Inside a drum leg's bracket, between two steel leaves 9.6 mm apart, this part anchors the clamping stud and backs up the leg. All positions are from the stud's axis.

- Stud: M6, screwed through and locked from below by a thin nut, so that the lower leaf is gripped between nut and part.
- Leg: 9.5 mm round bar, its axis 21 mm away, parallel to the leaves. It mustn't shift toward the stud by more than 0.2 mm.
- Upper leaf: a wing nut pulls it down with about 1,200 N. It needs at least 1 mm of travel to grip the leg, and must be stopped before 1.8 mm.
- Free space: the leaves are 25 mm wide. On the side away from the leg, a bolt head begins at 19 mm.
- It is hidden, but gets damp.
- 6,000 a year.

A plain rectangular block can do all of this, so it is sawn from bright S235 flat bar, 16 x 8 mm, and needs only a drilled and tapped hole. The stock's own faces are good enough to bear on.

Its 8 mm thickness is the stop: 9.6 - 8 = 1.6 mm of travel for the upper leaf. It also gives the M6 stud 8 mm of thread.

The length is 22 mm, set off centre. One end face lies 16.2 mm from the stud, 0.05 mm behind the leg, and shuts the fold there. Being flat, it also keeps the block from turning while the stud is screwed in. The other end reaches 5.8 mm past the stud's axis, well short of the bolt head. The drilling jig locates on the face behind the leg, since that distance matters most. Nickel plating keeps off rust.

The part in CadQuery (millimetres):

```python
"""Stud block."""

import cadquery as cq

STRAP_GAP = 9.6
BOLT_Y = 12.5
PIVOT_Y = -33.5
BLOCK_WIDE, BLOCK_LONG, BLOCK_T = 16, 22, 8  # shuts the fold behind the spur, holds the stud, and stops the upper leaf before it is overbent
STUD = 6
BLOCK_BACK = PIVOT_Y + BOLT_Y + STRAP_GAP / 2  # its face behind the spur, from the stud

block = (
    cq.Workplane("XY", origin=(0, BLOCK_BACK, 0))
    .box(BLOCK_WIDE, BLOCK_LONG, BLOCK_T, centered=(True, False, False))
    .faces(">Z")
    .workplane(origin=(0, 0, 0))
    .hole(STUD)
)

result = block
```
